In this induction motor the rotor turns outside the stator and carries a fan wheel. Wanted is the rotor's body, including its electrical cage. Heights are from the fan's mounting face.

- Laminated ring: 92 mm outside, 70.6 mm inside, 46–102 mm. Its 34 holes of 4.6 mm, on a 75.8 mm circle and skewed 12° from end to end, need conducting bars, joined at both ends.
- Stator: 70 mm across, with winding covers 68.8 mm across from 32 to 116 mm.
- Shaft: 12.02 mm, with a collar that seats at 120 mm. A spring round it, 17 mm outside, pushes forward there with 66 N.
- Wheel: 0.85 kg, put on from behind; 96 mm bore, front face at 51 mm, five 5.5 mm holes on a 107 mm circle. It takes up to about 0.9 N·m and runs at 1,300 rpm, balanced to G6.3.
- Blades: their inner edges leave 150 mm.
- Fixed flange: its lip, 88 mm outside, ends at 38.5 mm. Keep water out there to IP44 without contact.
- Inlet air at -30 to 60 °C cools the rotor; condensation occurs.
- Yearly need: 20,000.

Casting A380 through the laminated ring makes the bars, both end rings, the hub and the wheel's flange in one shot. Pure aluminium would conduct better, but this metal must also fill 3 mm walls and hold threads.

- **One chucking.** The 70.6 mm bore, the hub and the wheel's seat are cut together, so air gap and seat run true to the shaft. The 95.8 mm spigot leaves the wheel 0.1 mm all round. That is over twice the 0.046 mm off centre that G6.3 allows at 1,300 rpm, so the wheel is balanced after it is screwed on.
- **Wheel flange.** It is 121 mm across and 5 mm thick. Bosses on its front lengthen the five M5 threads to 8 mm.
- **Closed end.** It clears the winding cover by 1.5 mm. The hub is 20 mm across and gives the shaft 13 mm of seat.
- **Skirt.** It overhangs the fixed lip by 5.5 mm, with a radial gap of 1.1 to 1.2 mm, so water is shed and nothing rubs.
- **Ribs.** Twelve on the nose and eighteen on the step behind it add cooling surface.

The outside is painted against condensation.

The model, in CadQuery:

```python
"""Rotor bell."""

from math import cos, radians, sin
import cadquery as cq

DISH_Z = 51
ROTOR_D, NOSE_D, NOSE_Z, SHOULDER_D, SHOULDER_Z = 92, 62, 135, 78, 120
END_RING_D, END_RING_Z = 87, 108.5
POCKET_IN_R, POCKET_OUT_R, POCKET_Z = 12.5, 27, 131
NOSE_RIBS, NOSE_RIB_W, NOSE_RIB_ANGLE, SIDE_RIBS, SIDE_RIB_W = 12, 4, 2, 18, 3.5
COLLAR_D, COLLAR_Z, BOSS_D, BOSS_Z = 121, 56, 12, 59
WHEEL_SCREWS = 5
WHEEL_SCREW_R = 53.5
WHEEL_SCREW_ANGLE = 70
SPIGOT_D, SPIGOT_PLAY, SPIGOT_Z, REAR_RING_Z, CEILING_Z = 96, 0.2, 48, 40, 117.5
SKIRT_R = 45
SKIRT_Z = 33
HUB_R, HUB_Z, HUB_TOP = 10, 120, 133
BARS, BAR_D, SKEW = 34, 4.6, 12
BRIDGE = 0.3
DRAFT = 2
STACK_Z = 46
STACK_L = 56
STATOR_D = 70
AIR_GAP = 0.3
STACK_TOP = STACK_Z + STACK_L
ROTOR_BORE = STATOR_D + 2 * AIR_GAP
BAR_R = ROTOR_BORE / 2 + BRIDGE + BAR_D / 2
SHAFT_D = 12
CAST_WALL = 3


def polar(radius, angle, z=0):
    return cq.Vector(radius * cos(radians(angle)), radius * sin(radians(angle)), z)


def wheel_screw_places(z=0):
    return cq.Workplane("XY", origin=(0, 0, z)).polarArray(WHEEL_SCREW_R, WHEEL_SCREW_ANGLE, 360, WHEEL_SCREWS)


def turned(*corners):
    """A solid of revolution about Z from corners (r, z) or (r, z, fillet radius)."""
    points = [corner[:2] for corner in corners]
    section = cq.Sketch().polygon(points + points[:1])
    for r, z, radius in (corner for corner in corners if len(corner) == 3):
        section = section.reset().vertices(cq.selectors.NearestToPointSelector((r, z, 0))).fillet(radius)
    return cq.Workplane("XZ").placeSketch(section.reset()).revolve(360, (0, 0, 0), (0, 1, 0))


def cage_bars():
    """The skew's helix is drawn as two chords."""
    points = [polar(BAR_R, share * SKEW, STACK_Z + share * STACK_L) for share in (0, 0.5, 1)]
    chords = [
        cq.Solid.extrudeLinear(cq.Wire.makeCircle(BAR_D / 2, start, cq.Vector(0, 0, 1)), [], end - start)
        for start, end in zip(points, points[1:])
    ]
    return cq.Workplane("XY").newObject([
        chord.rotate(cq.Vector(0, 0, 0), cq.Vector(0, 0, 1), 360 * i / BARS)
        for i in range(BARS) for chord in chords
    ])


def bell_nose(stock=0):
    """The cage's front end ring (`stock` is bored out of it) and the closed end, with its cooling ribs and hub."""
    outer, bore, nose, shoulder = ROTOR_D / 2, ROTOR_BORE / 2, NOSE_D / 2, SHOULDER_D / 2
    side_ribs = (
        cq.Workplane("XY", origin=(0, 0, SHOULDER_Z - 1))
        .polarArray((nose + shoulder) / 2, 0, 360, SIDE_RIBS)
        .rect(shoulder - nose + 3, SIDE_RIB_W)
        .extrude(NOSE_Z - SHOULDER_Z, taper=DRAFT)
        .intersect(turned((0, SHOULDER_Z - 1), (shoulder - 0.5, SHOULDER_Z - 1), (shoulder - 1, SHOULDER_Z + 2),
                          (nose - 1, NOSE_Z - 1.5), (0, NOSE_Z - 1.5)))
    )
    nose_ribs = (
        cq.Workplane("XY", origin=(0, 0, POCKET_Z))
        .polarArray((POCKET_IN_R + POCKET_OUT_R) / 2, NOSE_RIB_ANGLE, 360, NOSE_RIBS)
        .rect(POCKET_OUT_R - POCKET_IN_R + 2.5, NOSE_RIB_W)
        .extrude(NOSE_Z - POCKET_Z - 0.8, taper=2 * DRAFT)
    )
    bell = turned((bore - stock, STACK_TOP), (outer, STACK_TOP), (outer - 0.1, STACK_TOP + 2), (END_RING_D / 2, END_RING_Z, 1.5),
                  (shoulder + 0.5, END_RING_Z, 1), (shoulder, SHOULDER_Z, 0.4), (nose + 0.5, SHOULDER_Z, 1),
                  (nose, NOSE_Z, 1), (POCKET_OUT_R, NOSE_Z, 0.5), (POCKET_OUT_R - 0.5, POCKET_Z, 0.8),  # pockets
                  (POCKET_IN_R + 0.5, POCKET_Z, 0.8), (POCKET_IN_R, NOSE_Z, 0.8), (HUB_R, NOSE_Z, 0.8),
                  (HUB_R - 0.5, HUB_TOP), (0, HUB_TOP), (0, HUB_Z), (HUB_R, HUB_Z),  # hub
                  (HUB_R + 0.5, POCKET_Z - CAST_WALL, 1.5),
                  (nose - 3.5, POCKET_Z - CAST_WALL, 1.5), (nose - 2.8, CEILING_Z, 1.5), (bore - 1.7 * stock, CEILING_Z, 0.2 + stock))
    return bell.union(side_ribs).union(nose_ribs)


def bell_collar(stock=0):
    """The cage's rear end ring, the wheel's seat round the stack (`stock` is turned off both), and the labyrinth's skirt."""
    outer, bore, spigot = ROTOR_D / 2, ROTOR_BORE / 2, (SPIGOT_D - SPIGOT_PLAY) / 2
    bell = turned((bore - stock, STACK_Z), (outer, STACK_Z), (outer, COLLAR_Z), (COLLAR_D / 2 + stock / 2, COLLAR_Z),
                  (COLLAR_D / 2 + stock, DISH_Z - stock), (spigot + stock, DISH_Z - stock),
                  (spigot + stock * 0.7, SPIGOT_Z), (spigot - 0.15, SPIGOT_Z), (spigot - 0.5, SKIRT_Z), (SKIRT_R + 0.3, SKIRT_Z),
                  (SKIRT_R, REAR_RING_Z, 0.8), (bore - stock / 3, REAR_RING_Z))
    bosses = wheel_screw_places(COLLAR_Z).circle(BOSS_D / 2).extrude(BOSS_Z - COLLAR_Z, taper=5 * DRAFT)
    return bell.union(bosses)


result = (
    bell_nose()
    .union(cage_bars())
    .union(bell_collar())
    .cut(cq.Workplane("XY").circle(SHAFT_D / 2).extrude(NOSE_Z + 1))
    .cut(wheel_screw_places().circle(5 / 2).extrude(NOSE_Z))  # M5
)
```
